A greased lead screw on a valve actuator passes through an open yoke. It needs a cover that keeps dust and dripping water off it and fingers away from it, and that follows its movement. Quantity: 3,000 a year.

The lower end sits on a coupler that rises and sinks with the screw: a round boss, 20 mm across and 5 mm high, on a flat bar. The upper end sits on a fixed bearing cap, whose collar is 39 mm across and hangs 8 mm down from a flange. Neither turns.

From the coupler's bar to the cap's flange is 68 mm with the valve at the bottom of its stroke and 38 mm at the top. Before the actuator is on a valve, the screw can run 5 mm further each way.

Inside, leave room for the screw's 16 mm shank. Outside, the yoke's columns start 50 mm from the axis, and screw heads under the cap's flange start 22.7 mm from it. Hot pipes below carry water at up to 120 °C. The cover must not hold the drive back.

The cover has to shorten from 73 to 33 mm, counting the overrun, and hardly resist. A moulded rubber bellows does that, with a wall of 1.5 mm at its straight ends and about 1 to 1.4 mm in its folds. It is of chloroprene rubber, which stands grease, damp and about 100 °C, more than the air in the open yoke reaches. EPDM stands damp and warmth too, but swells and softens in the screw's lithium grease, which can run down the shank to the lower end and would loosen its grip. The wall is also thin enough to be stripped off the mould's core, which the folds would otherwise trap.

It has five folds, 12 mm apart. Pressed flat, their ten flanks stack to about 13 mm, and the straight ends take about 11 mm more, so 33 mm is enough.

The bellows breathes through a 2 mm hole in the underside of the lowest fold, where drips do not run in. Each stroke up squeezes out some 25 cm³ of air, nearly half of what it holds, and the greased nut above and the close-fitting coupler below let hardly any of it by: without the hole, the folds would blow up and lift the ends, then be sucked in on the way down.

The folds widen from about 32 to 48 mm across, because the lower boss is 20 mm and the upper collar 39 mm. The narrowest still clears the 16 mm shank, and the widest stays far inside the columns.

Both ends are moulded 3% smaller than their seats, 19.4 and 37.8 mm, and hold by their own stretch. No clamps are needed. Once fitted, the upper end is about 42 mm across and passes inside the cap's screw heads.

CAD program (CadQuery, mm):

```python
"""Bellows, of chloroprene rubber."""

import cadquery as cq

COUPLER_Z = 323
CAGE_H = 23
COUPLER_BOSS_D = 20
FOLDS, FOLD_TOP_R, FOLD_END_R, FOLD_DEPTH, BOOT_WALL, BOOT_GRIP = 5, 24, 15.5, 3.5, 1.5, 0.97
VENT_D, VENT_X, VENT_TOP = 2, -13, 9  # up through the underside of the lowest fold, and no further
BASE_Z = 446
BEARING_W = 12
NUT_COLLAR = 2.5
SHIM_T = 0.5
HOUSING_H = 2 * BEARING_W + NUT_COLLAR + SHIM_T
CAP_T = 5
CAP_COLLAR_D = 39
CAP_COLLAR_H = 8
CAP_Z = BASE_Z - HOUSING_H
BAR_TOP = COUPLER_Z + CAGE_H


def outline(points):
    """A face through the corners (x, y), or (x, y, radius) where one is rounded."""
    corners = [p[:2] for p in points]
    face = cq.Sketch().polygon(corners + corners[:1])
    for x, y, radius in (p for p in points if len(p) == 3):
        face.vertices(cq.selectors.NearestToPointSelector((x, y, 0))).fillet(radius).reset()
    return face


BOOT_H = CAP_Z - CAP_T - BAR_TOP


def boot_wall(inward=0):
    """The bellows' outer line from the bottom up, or its inner one."""
    neck, mouth = (BOOT_GRIP * d / 2 + BOOT_WALL - inward for d in (COUPLER_BOSS_D, CAP_COLLAR_D))
    first, last = 9, BOOT_H - CAP_COLLAR_H - 3
    pitch, points = (last - first) / (FOLDS - 1), []
    for k in range(FOLDS):
        crest = FOLD_END_R + (FOLD_TOP_R - FOLD_END_R) * k / (FOLDS - 1) - inward
        points += [(crest - FOLD_DEPTH, first + (k - 0.5) * pitch, 1 + inward)] * (k > 0) + [(crest + 1, first + k * pitch, 3 - inward)]
    return [(neck, 0), (neck, first - 5.5 + inward), *points, (mouth, last + 4 - inward / 2), (mouth, BOOT_H)]


points = boot_wall() + boot_wall(BOOT_WALL)[::-1]

vent = cq.Workplane("XY").center(VENT_X, 0).circle(VENT_D / 2).extrude(VENT_TOP)

result = cq.Workplane("XZ").placeSketch(outline(points)).revolve(360, (0, 0, 0), (0, 1, 0)).cut(vent)
```
